A winch hook has a latch that must close by itself behind the bow eye. This spring closes it. Distances are from the axis of the latch's 3 mm pin.

- Sits on the pin, in 5.6 mm between the hook's lug and the latch's cheek.
- Pushes the latch's floor, whose inner face lies 5.8 mm below the axis and runs from 6 to 26 mm toward the load.
- Reacts on the hook's underside, 5 mm above the axis and about 8 mm toward the load.
- The latch opens 47 degrees, floor toward hook.
- Closing force: at least 3 N at the floor's middle, 16 mm out, with the latch shut.
- Wet, with grit and little care.
- 50,000 a year.

The floor needs at least 3 N x 16 mm = 48 N mm with the latch shut. A torsion spring on the pin gives that without another fixing.

It is 1 mm spring wire, coiled, zinc plated and baked. There are 4.45 turns of 6.8 mm mean diameter at 1.02 mm pitch, so the coil is 5.5 mm long and fits the gap. It hangs loosely on the pin, with room to tighten as it winds.

As fitted, the legs stand 18 degrees apart. The spring is coiled 40 degrees wider, which gives about 67 N mm, or 4 N at the floor's middle. Opening the latch raises that to about 147 N mm and 1500 MPa in the wire: high, but a hard-drawn wire this thin bears it.

The long leg, 20 mm, presses far out on the floor. The short one, 9 mm, rests under the hook. They lie at opposite ends of the coil, so they pass each other as the latch opens.

CAD program (CadQuery, mm):

```python
"""Latch spring, drawn as fitted with the latch shut.

The origin is on the coil's axis, which hangs 1.4 mm below the pin's.
Within 2 degrees, +X points down and -Y toward the load. Z runs from the latch's cheek to the hook's lug.
"""

import math

import cadquery as cq


def polar(radius, angle):
    a = math.radians(angle)
    return cq.Vector(radius * math.cos(a), radius * math.sin(a), 0)


latch_wire, latch_coil_r, latch_wrap, latch_pitch, latch_legs = 1, 3.4, 4 * 360 + 162, 1.02, (20, 9)
latch_rise = latch_pitch * latch_wrap / 360


def latch_spring_path():
    leg = cq.Edge.makeLine(
        cq.Vector(latch_coil_r, -latch_legs[0], 0), cq.Vector(latch_coil_r, 0, 0)
    )
    coil = cq.Wire.makeHelix(latch_pitch, latch_rise, latch_coil_r).Edges()[0]
    end = polar(latch_coil_r, latch_wrap) + cq.Vector(0, 0, latch_rise)
    hook = cq.Edge.makeLine(end, end + polar(latch_legs[1], 90 + latch_wrap))
    return cq.Wire.assembleEdges([leg, coil, hook])


path = latch_spring_path()
d = latch_wire

result = (
    cq.Workplane("ZX", origin=(latch_coil_r, -latch_legs[0], 0))
    .circle(d / 2)
    .sweep(path, isFrenet=True, transition="transformed")
)
```
